The wrist of a take-out robot swings a tool through 90 degrees with an air cylinder, and the same pin serves at both of its joints. At each, two 5 mm cheeks with reamed 8 mm holes stand 40 mm apart, 50 mm over their outer faces. Between them sits either the cylinder's eye, 39.6 mm wide with an 8 mm bore, or the tool's bracket, which turns on two 8 mm lined bushes, each 10 mm long, near the cheeks. The load across the pin reaches 0.9 kN and reverses with each swing. A fitter must be able to draw the pin out to one side to change the cylinder. With two in each robot, 600 are needed a year.

Since the pin has to come out sideways, it gets a head at one end and a spring clip at the other, with no thread to work loose as the load reverses.

The shank is 7.96 mm, a sliding fit in the 8 mm holes. The bending would be worst with all of the load in the cylinder's eye: taking it as spread over the eye's width, 450 N x (22.5 - 9.9) mm = 5.7 N m. On a section modulus of 49.5 mm³ that is 115 MPa, which C45 carries easily.

The head is 12 mm across and 2 mm thick. The clip's groove, 6 mm in diameter and 0.8 mm wide, starts 50.2 mm below the head. It therefore lies just outside the far cheek, where the pin carries no bending, and leaves 0.2 to 0.3 mm of play. The shank ends at 53 mm with a 0.5 mm chamfer to find the holes.

It is turned from bar.

The model, in FreeCAD:

```python
"""Wrist pin."""

import FreeCAD as App
import Part
from FreeCAD import Vector

CHEEK_GAP = 40
CHEEK_T = 5
PIN_D = 8


def turned(profile):
    """A body of revolution about z through (radius, z)."""
    points = [Vector(radius, 0, z) for radius, z in profile]
    face = Part.Face(Part.makePolygon(points + points[:1]))
    return face.revolve(Vector(0, 0, 0), Vector(0, 0, 1), 360)


PIN_SPAN = CHEEK_GAP + 2 * CHEEK_T
CLIP_GROOVE = 6

r, groove, end = PIN_D / 2 - 0.02, PIN_SPAN + 0.2, PIN_SPAN + 3
result = turned([(0, -2), (6, -2), (6, 0), (r, 0), (r, groove), (CLIP_GROOVE / 2, groove), (CLIP_GROOVE / 2, groove + 0.8), (r, groove + 0.8),
                 (r, end - 0.5), (r - 0.5, end), (0, end)])

Part.show(result)
```
